A toy car runs on four of these, 120,000 a year, on smooth floors. Each is pushed by hand onto a cross-shaped shaft, 7.75 mm over arms 2.0 mm thick, and must stay on it but come off again; a gear of 42 mm diameter sits on the same axle and may not touch the floor, while another 7.75 mm shaft crosses above the tyre, 30 mm over the axle. At the front, the wheel's middle is 11.5 mm from the centre of a 10 mm wide rod and the shaft ends at 15 mm, inside the tyre's outer face; the wheel carries up to 28 N and 10 mN m, and it should take the kit's 4 mm crank pins at 10 mm from its axis.

The gear asks for more than 42 mm of diameter, and the shaft above allows a radius of about 26 mm. I choose 44 mm. The tyre is 8 mm wide, so it covers the shaft's end by 0.5 mm. The hub reaches 2 mm further inward than the tyre, so the hub meets the rod and the tyre never rubs.

It is one ABS moulding, a shell open on the inner side with a 1.6 mm tyre and a 1.4 mm web, stiffened by three ribs. Three tubes with 4.2 mm holes take the crank pins.

The socket has 2.1 mm slots between thin, springy corner walls. Four lands stand 1.9 mm apart and pinch two of the shaft's arms. A 0.6 mm chamfer leads the shaft in.

The tread is crowned and has two staggered rows of 20 pockets. Each row opens to its own side, so the mould parts in the middle of the tread and needs no slides there.

The model, in CadQuery:

```python
"""Wheel."""

from math import radians, sqrt, tan
import cadquery as cq

DRAFT = 0.5
LEAN = tan(radians(DRAFT))
INSIDE_R = 0.5
CROSS_ARM = 2
CROSS_CORE = 3.4
SOCKET_D, SOCKET_WALL = 11.2, 0.9
SOCKET_SLOT, SOCKET_CORE = CROSS_ARM + 0.1, CROSS_CORE + 0.2
SOCKET_LEAD = 0.6                                   # chamfer all round the mouth that a shaft enters
SOCKET_GRIP, SOCKET_LAND_R = 0.1, 2.9               # four lands pinch two arms and bend the socket's walls; 20 to 25 N to slide
LAND_W, LAND_FOOT, LAND_RAMP = 1, 0.15, 0.5         # a land's flat top, its depth in the wall, its run-out
HUB_D = 14.4
WHEEL_D, WHEEL_W, CROWN, SHOULDER_R = 44, 8, 0.35, 1
TYRE_WALL, WHEEL_WEB = 1.6, 1.4
TREAD_COUNT, TREAD_W, TREAD_FROM, TREAD_DEPTH, TREAD_R = 20, 4.2, 0.8, 0.5, 0.9
TREAD_SLOPE, TREAD_FLARE = 0.06, 0.2
SIDEWALL_R, DISH_LIP_R, DISH_LIP_Z, DISH_R, DISH_Z = 15.6, 13.5, 2.8, 12.4, 0.8
HUB_END, HUB_RECESS = -6, 1
CRANK_COUNT, CRANK_R, CRANK_HOLE, CRANK_TUBE_D, CRANK_TUBE_END = 3, 10, 4.2, 6.3, -5.5
DIMPLE_DEPTH = 0.4
WHEEL_RIB, WHEEL_RIB_END = 1, -3


def polar(shape, count, start_angle=0):
    """Copies of a shape, evenly spaced about the wheel's axis."""
    return cq.Workplane("XY").newObject(
        [shape.rotate((0, 0, 0), (0, 0, 1), start_angle + 360 * i / count) for i in range(count)])


def cross_section(span, arm, core):
    """The kit's cross, with its inner corners filled where the core reaches past them."""
    end, side = span / 2, arm / 2
    fill = core / sqrt(2) - side
    inner = [(fill, side), (side, fill)] if fill > side else [(side, side)]
    quarter = [(end, -side), (end, side), *inner]
    points = [(c * x - s * y, s * x + c * y)
              for c, s in ((1, 0), (0, 1), (-1, 0), (0, -1)) for x, y in quarter]
    return cq.Wire.makePolygon(points, close=True)


def socket_section():
    """Cross socket between four springy corner walls, with a window behind each."""
    return (
        cq.Sketch()
        .circle(SOCKET_D / 2)
        .face(cross_section(2 * SOCKET_D, SOCKET_SLOT + 2 * SOCKET_WALL, SOCKET_CORE + 2 * SOCKET_WALL), mode="s")
        .face(cross_section(2 * SOCKET_D, SOCKET_SLOT, SOCKET_CORE))
        .circle(SOCKET_D / 2, mode="i")
    )


def socket_lands(start, end):
    """Four flat lands that pinch two arms of a cross shaft."""
    # Each land ramps out of the wall at both ends
    face = (CROSS_ARM - SOCKET_GRIP) / 2
    land = (
        cq.Workplane("XZ")
        .polyline([(face, start + LAND_RAMP), (face + LAND_FOOT, start), (face + 2 * LAND_FOOT, start),
                   (face + 2 * LAND_FOOT, end), (face + LAND_FOOT, end), (face, end - LAND_RAMP)])
        .close()
        .extrude(LAND_W / 2, both=True)
    )
    return [land.rotate((0, 0, 0), (0, 0, 1), turn).translate((0, s * SOCKET_LAND_R, 0))
            for s in (-1, 1) for turn in (0, 180)]


def socket_lead(mouth):
    """Chamfer along all four slots of a socket whose mouth lies at this z: it centres a cross shaft and turns it into line."""
    sections = [
        cross_section(SOCKET_D - 2 * SOCKET_LEAD, SOCKET_SLOT + flare, SOCKET_CORE + flare)
        .moved(cq.Location((0, 0, mouth + z)))
        for z, flare in ((0, 2 * SOCKET_LEAD), (1.5 * SOCKET_LEAD, -SOCKET_LEAD))
    ]
    return cq.Workplane(obj=cq.Solid.makeLoft(sections, True))


r, w, ease = WHEEL_D / 2, WHEEL_W / 2, WHEEL_W * LEAN
back, between_tubes = DISH_Z - WHEEL_WEB, 180 / CRANK_COUNT
rim_root, hub_root = (r - TYRE_WALL - 4 * ease, w - WHEEL_WEB), (HUB_D / 2, back)

# Crowned tyre, sidewall, dish and recessed hub, open on the inner side
section = cq.Sketch().arc((r - CROWN, -w), (r, 0), (r - CROWN, w))
for point in ((SIDEWALL_R, w), (DISH_LIP_R, DISH_LIP_Z), (DISH_R + 3 * ease, DISH_LIP_Z), (DISH_R, DISH_Z), (0, DISH_Z),
              (0, HUB_END + HUB_RECESS), (SOCKET_D / 2 + ease, HUB_END + HUB_RECESS), (SOCKET_D / 2 + 4 * ease, HUB_END),
              (HUB_D / 2 - ease, HUB_END), hub_root, (DISH_R + WHEEL_WEB, back),
              (DISH_R + WHEEL_WEB + 3 * ease, DISH_LIP_Z - WHEEL_WEB), (SIDEWALL_R + INSIDE_R, w - WHEEL_WEB),
              rim_root, (r - TYRE_WALL, -w)):
    section = section.segment(point)
section = section.close().assemble()
for (x, z), radius in (((r, w), SHOULDER_R), ((SIDEWALL_R, w), 2 * SHOULDER_R),
                       ((DISH_R, DISH_Z), INSIDE_R), (rim_root, INSIDE_R)):
    section = section.reset().vertices(cq.selectors.NearestToPointSelector((x, z, 0))).fillet(radius)
wheel = cq.Workplane("XZ").placeSketch(section.reset()).revolve(360, (0, 0, 0), (0, 1, 0))

# Three ribs, from the hub to the dish and on to the tyre
for start, top in ((HUB_D / 2 - WHEEL_RIB, DISH_Z - WHEEL_WEB / 2), (DISH_LIP_R, DISH_LIP_Z - WHEEL_WEB / 8)):
    length, height = r - TYRE_WALL + WHEEL_RIB / 2 - start, top - WHEEL_RIB_END
    flare = 2 * height * LEAN
    rib = (
        cq.Workplane("XY", origin=(start + length / 2, 0, WHEEL_RIB_END))
        .rect(length, WHEEL_RIB)
        .workplane(offset=height)
        .rect(length + flare, WHEEL_RIB + flare)
        .loft(ruled=True)
    )
    wheel = wheel.union(polar(rib.val(), CRANK_COUNT, between_tubes))

# Three tubes for crank pins, and a dimple between each two
tube_length, hole_depth = back - CRANK_TUBE_END, DISH_Z - CRANK_TUBE_END
tube = cq.Solid.makeCone(CRANK_TUBE_D / 2 - tube_length * LEAN, CRANK_TUBE_D / 2, tube_length,
                         cq.Vector(CRANK_R, 0, CRANK_TUBE_END), cq.Vector(0, 0, 1))
hole = cq.Solid.makeCone(CRANK_HOLE / 2 - hole_depth * LEAN, CRANK_HOLE / 2, hole_depth,
                         cq.Vector(CRANK_R, 0, CRANK_TUBE_END), cq.Vector(0, 0, 1))
dimple = cq.Solid.makeCone(CRANK_HOLE / 2 - DIMPLE_DEPTH * tan(radians(30)), CRANK_HOLE / 2, DIMPLE_DEPTH,
                           cq.Vector(CRANK_R, 0, DISH_Z - DIMPLE_DEPTH), cq.Vector(0, 0, 1))
wheel = (
    wheel.union(polar(tube, CRANK_COUNT))
    .cut(polar(hole, CRANK_COUNT))
    .cut(polar(dimple, CRANK_COUNT, between_tubes))
)

# Cross socket
wheel = (
    wheel.cut(cq.Workplane("XY").placeSketch(socket_section()).extrude(WHEEL_W, both=True))
    .cut(socket_lead(HUB_END + HUB_RECESS))
)
for land in socket_lands(HUB_END + HUB_RECESS + SOCKET_LEAD, DISH_Z):
    wheel = wheel.union(land)

# Two staggered rows of tread pockets, open to the sides
narrow, wide = TREAD_W / 2 - TREAD_FLARE, TREAD_W / 2 + TREAD_FLARE
outline = cq.Wire.makePolygon(
    [(-narrow, TREAD_FROM), (narrow, TREAD_FROM), (wide, w + SHOULDER_R), (-wide, w + SHOULDER_R)], close=True)
outline = outline.fillet2D(TREAD_R, [v for v in outline.Vertices() if v.Center().y < w])
tread_plane = cq.Plane(origin=(r - TREAD_DEPTH, 0, 0), xDir=(0, 1, 0), normal=(1, 0, TREAD_SLOPE))
pocket = cq.Solid.extrudeLinear(cq.Face.makeFromWires(outline.moved(tread_plane.location)),
                                cq.Vector(2 * TREAD_DEPTH, 0, 0))
wheel = (
    wheel.cut(polar(pocket, TREAD_COUNT))
    .cut(polar(pocket.rotate((0, 0, 0), (1, 0, 0), 180), TREAD_COUNT, 180 / TREAD_COUNT))
)

result = wheel
```
